This flange closes one end of a flexible ultra-high-vacuum connector and bolts it to a DN16 CF port; 1,000 are needed a year. Measured from its front face, it needs a knife edge 18.3 mm in diameter and 0.65 mm deep with a 20° outer flank, a 21.4 mm recess for a 21.25 mm copper gasket, and six M4 clearance holes on a 27 mm circle, all within 34 mm across and 7.5 mm thick. A tube of 17.98 mm outside and 16 mm bore comes in from behind on the same axis, ends 3.3 mm behind the front face, and must be joined permanently with no crevice open to the vacuum. The screws pull 14 kN in all, the joint is baked at 400 °C, and helium must reach the gasket's rim when the joint is closed.

The bake and the vacuum call for bare low-carbon stainless steel, and a knife edge needs sound metal, so I turn it from 304L bar. Face, recess, both knife flanks and throat are cut in one chucking to stay concentric.

The tube sits in an 18 mm counterbore 4.2 mm long, against a shoulder 3.3 mm behind the face. The throat in front of it is 17 mm, so 0.5 mm of the tube's end shows all round. A laser can weld that corner from the front, which seals the joint on the vacuum side.

The 4.4 mm holes leave 0.6 mm of metal to the recess, and 0.4 mm at the chamfer, as the standard's diameters dictate; it can yield at full screw load. A round-bottomed groove 1 mm deep runs in from the rim midway between two holes. It breaks through the recess wall to let helium in, and stops short of the knife edge.

The model, in FreeCAD:

```python
"""Fixed flange."""

import FreeCAD as App
import Part
from FreeCAD import Vector
from math import cos, radians, sin, tan

FLANGE_D = 33.8
FLANGE_T = 7.5
RIM_CHAMFER = 0.5
BOLT_CIRCLE = 27
BOLT_COUNT = 6
BOLT_START = 180 / BOLT_COUNT  # the leak groove lies midway between two holes
BOLT_HOLE = 4.4  # clears M4
HOLE_CHAMFER = 0.2
RECESS_D = 21.4  # centres the CF16 copper gasket
KNIFE_D = 18.3
KNIFE_DEPTH = 0.65
FLANK_ANGLE = 20  # outer flank, from the face; Ra 0.8 with the lay running round it
STEEP_ANGLE = 20  # inner flank, from the axis
FLOOR_DEPTH = 1.2
ROOT_R = 0.1  # where the fixed flange's flank meets the recess wall, clear of the gasket's rim
THROAT_D = 17
SEAT_D = 18  # counterbore for the tube
SEAT_DEPTH = 3.3
LEAK_GROOVE_D = 5 / 16 * 25.4
LEAK_GROOVE_DEPTH = 1
LEAK_GROOVE_FROM = RECESS_D / 2 + 0.5  # its round end stays clear of the knife edge
EDGE_BREAK = 0.1


def flank_depth(d):
    """Depth of the knife edge's outer flank at a diameter."""
    return KNIFE_DEPTH + (d - KNIFE_D) / 2 * tan(radians(FLANK_ANGLE))


def knife_and_bore(back):
    """Half section (r, z) from the knife's tip through the throat and the tube's seat to the back face."""
    foot = KNIFE_D / 2 - (FLOOR_DEPTH - KNIFE_DEPTH) * tan(radians(STEEP_ANGLE))
    return [(KNIFE_D / 2, KNIFE_DEPTH), (foot, FLOOR_DEPTH), (THROAT_D / 2, FLOOR_DEPTH),
            (THROAT_D / 2, SEAT_DEPTH), (SEAT_D / 2, SEAT_DEPTH),
            (SEAT_D / 2, back - EDGE_BREAK), (SEAT_D / 2 + EDGE_BREAK, back)]


# Root fillet between the recess wall and the flank
half_angle = radians(90 - FLANK_ANGLE) / 2
setback = ROOT_R / tan(half_angle)
root = Vector(RECESS_D / 2, 0, flank_depth(RECESS_D))
root_centre = root - Vector(ROOT_R, 0, setback)
wall_end = root - Vector(0, 0, setback)
flank_end = root - Vector(cos(radians(FLANK_ANGLE)), 0, sin(radians(FLANK_ANGLE))) * setback
root_mid = root_centre + Vector(sin(half_angle), 0, cos(half_angle)) * ROOT_R
root_arc = Part.Arc(wall_end, root_mid, flank_end).toShape()

outline = Part.makePolygon(
    [flank_end]
    + [Vector(r, 0, z) for r, z in knife_and_bore(FLANGE_T)]
    + [Vector(FLANGE_D / 2 - RIM_CHAMFER, 0, FLANGE_T),
       Vector(FLANGE_D / 2, 0, FLANGE_T - RIM_CHAMFER),
       Vector(FLANGE_D / 2, 0, RIM_CHAMFER),
       Vector(FLANGE_D / 2 - RIM_CHAMFER, 0, 0),
       Vector(RECESS_D / 2, 0, 0),
       wall_end])
section = Part.Face(Part.Wire(outline.Edges + [root_arc]))
disc = section.revolve(Vector(0, 0, 0), Vector(0, 0, 1), 360)

# Bolt holes, chamfered at both faces
hole_r = BOLT_HOLE / 2
bolt_x = BOLT_CIRCLE / 2
hole = Part.makeCylinder(hole_r, FLANGE_T - 2 * HOLE_CHAMFER, Vector(bolt_x, 0, HOLE_CHAMFER)).multiFuse([
    Part.makeCone(hole_r + HOLE_CHAMFER, hole_r, HOLE_CHAMFER, Vector(bolt_x, 0, 0)),
    Part.makeCone(hole_r, hole_r + HOLE_CHAMFER, HOLE_CHAMFER, Vector(bolt_x, 0, FLANGE_T - HOLE_CHAMFER)),
])
for i in range(BOLT_COUNT):
    disc = disc.cut(hole.rotated(Vector(0, 0, 0), Vector(0, 0, 1), BOLT_START + i * 360 / BOLT_COUNT))

# The leak groove leads helium to the gasket's rim
groove = Part.makeCylinder(LEAK_GROOVE_D / 2, FLANGE_D / 2).fuse(
    Part.makeSphere(LEAK_GROOVE_D / 2, Vector(0, 0, 0), Vector(0, 0, 1), -90, 0, 360))
groove.Placement = App.Placement(
    Vector(LEAK_GROOVE_FROM, 0, LEAK_GROOVE_DEPTH - LEAK_GROOVE_D / 2),
    App.Rotation(Vector(0, 1, 0), 90))
disc = disc.cut(groove)

result = disc
Part.show(result)
```
